Two oil lines must pass from a grapple's fixed head to its turning frame. A housing with seals is on the head; design the shaft that turns inside it.

Datum: the housing's upper seat, 56 mm wide and 5 mm deep under a cover, from which the shaft hangs.
- Housing bore 45.3 mm. Guide rings for a 45 mm shaft at 9 and 79 mm below the seat; polyurethane seals for 45 mm at 20, 42 and 64 mm. All go over the shaft or are passed by it in assembly.
- Oil enters all round at 31 and 53 mm below the seat.
- A connection block is fixed to the lower end, 192.5 mm below the seat. It has two 10 mm ways 22 mm apart, and two M8 screws 28 mm apart, square to the ways.
- 220 bar, 30 L/min; up to 44 L/min back.
- Endless slow turning at 19 rpm. The shaft goes in from above.
- 300 a year.

Seals decide the surface, so the shaft is 42CrMo4, turned, ground, hard-chromed and polished to 44.94 mm over the chrome. A collar of 54 × 4 mm carries it in the 5 mm seat and leaves 1 mm to float.

Two ring grooves, 8 mm wide and 39 mm in diameter, collect the oil. The outermost 0.9 mm of their edges rises at 20°, so seals slide over them in assembly without being cut.

Each groove leads through a 7.5 mm cross hole into its own lengthwise way. The ways are 10 mm, 22 mm apart, with 12 mm of steel between them. At 44 L/min the oil runs at 9.3 m/s in the ways and 16.6 m/s in the short cross holes. The shaft is 196.5 mm long, so each way is drilled from both ends to meet in the middle. M12 × 1.5 plugs close the tops.

Below, two M8 threads 16 mm deep hold the connection block. A shallow groove under the collar lets the grinding wheel run out.

The model, in CadQuery:

```python
"""Union stem. z runs up from its lower end; the housing's seat is at z = 192.5 when the collar rests on it."""

import cadquery as cq

COARSE = {6: 1, 8: 1.25, 10: 1.5, 12: 1.75, 14: 2, 16: 2}
TAP_DRILL = {6: 5, 8: 6.8, 10: 8.5, 12: 10.2}
FINE = 1.5  # pitch of the plugs' threads
X = cq.Vector(1, 0, 0)
Z = cq.Vector(0, 0, 1)


def turned(points):
    """A turned piece about z, from the (diameter, z) corners of its half section."""
    return cq.Workplane("XZ").polyline([(d / 2, z) for d, z in points]).close().revolve(360, (0, 0), (0, 1))


def drill(at, along, d, depth, tap=0, tap_depth=0):
    """The space that a drill, and a tap if there is one, takes out."""
    mouth = [(tap, -2), (tap, tap_depth), (d, tap_depth)] if tap else [(d, -2)]
    cutter = turned([(0, -2), *mouth, (d, depth), (0, depth + 0.3 * d)])
    place = cq.Plane(origin=at, normal=along)
    return cq.Workplane(obj=cutter.val().moved(place.location))


def tapped(at, along, m, deep):
    return drill(at, along, TAP_DRILL[m], deep + 2 * COARSE[m] + 1, m, deep)


def oil_port(at, along, m, deep=13):
    return drill(at, along, m - FINE, deep + 3, m, deep)


PIVOT_Z = 408
FRAME_TOP = 197
TOP_T = 12
PLATE_T = 15
TOP_Z = PIVOT_Z + FRAME_TOP
RING_SEAT_Z = TOP_Z + TOP_T
SPIGOT_H = 2
RING_H = 38
RING_OFFSET = 6
INNER_Z = RING_SEAT_Z + PLATE_T - SPIGOT_H
OUTER_Z = INNER_Z + RING_OFFSET
BASE_Z = OUTER_Z + RING_H - SPIGOT_H
FLOOR_Z = BASE_Z + PLATE_T
PORT_UP, GALLERY = 65, 11
PORT_Z = FLOOR_Z + PORT_UP
UNION_H = 112
STEM_D, STEM_PLAY, GALLERY_D, GALLERY_W, GALLERY_LEAD, STEM_WAY, STEM_WAY_D = 45, 0.06, 39, 8, (2.5, 0.9), 11, 10  # the lead-ins are 20 degrees
STEM_COLLAR_D = 54
STEM_COLLAR = 4
COLLAR_SEAT = 5
BLOCK_GAP = 3
STEM_Z = TOP_Z - BLOCK_GAP
STEM_L = FLOOR_Z + UNION_H - (COLLAR_SEAT - STEM_COLLAR) / 2 - STEM_Z
STEM_GALLERIES = [(side * STEM_WAY, PORT_Z - STEM_Z + side * GALLERY) for side in (1, -1)]
STEM_SCREWS = [(0, -14), (0, 14)]
PLUG_M = 12
STEM_PLUGS = [oil_port((x, 0, STEM_L), -Z, PLUG_M, 12) for x, _ in STEM_GALLERIES]
STEM_HOLES = [
    *STEM_PLUGS,
    *[drill((x, 0, 0), Z, STEM_WAY_D, STEM_L) for x, _ in STEM_GALLERIES],
    *[drill((x / STEM_WAY * GALLERY_D / 2, 0, z), X * (-x / STEM_WAY), 7.5, GALLERY_D / 2 - STEM_WAY) for x, z in STEM_GALLERIES],
    *[tapped((*p, 0), Z, 8, 16) for p in STEM_SCREWS],
]


def stem_profile():
    d, collar, (lead, dip) = STEM_D - STEM_PLAY, STEM_L - STEM_COLLAR, GALLERY_LEAD
    shank = [(0, 0), (d - 3, 0), (d, 4)]
    for z in sorted(z for _, z in STEM_GALLERIES):
        z0, z1 = z - GALLERY_W / 2, z + GALLERY_W / 2
        shank += [(d, z0 - lead), (d - 2 * dip, z0), (GALLERY_D, z0), (GALLERY_D, z1), (d - 2 * dip, z1), (d, z1 + lead)]
    shank += [(d, collar - 2), (STEM_D - 1, collar - 2), (STEM_D - 1, collar)]  # the grinding wheel's run-out
    return shank + [(STEM_COLLAR_D, collar), (STEM_COLLAR_D, STEM_L - 0.5), (STEM_COLLAR_D - 1, STEM_L), (0, STEM_L)]


stem = turned(stem_profile())
for hole in STEM_HOLES:
    stem = stem.cut(hole)

result = stem
```
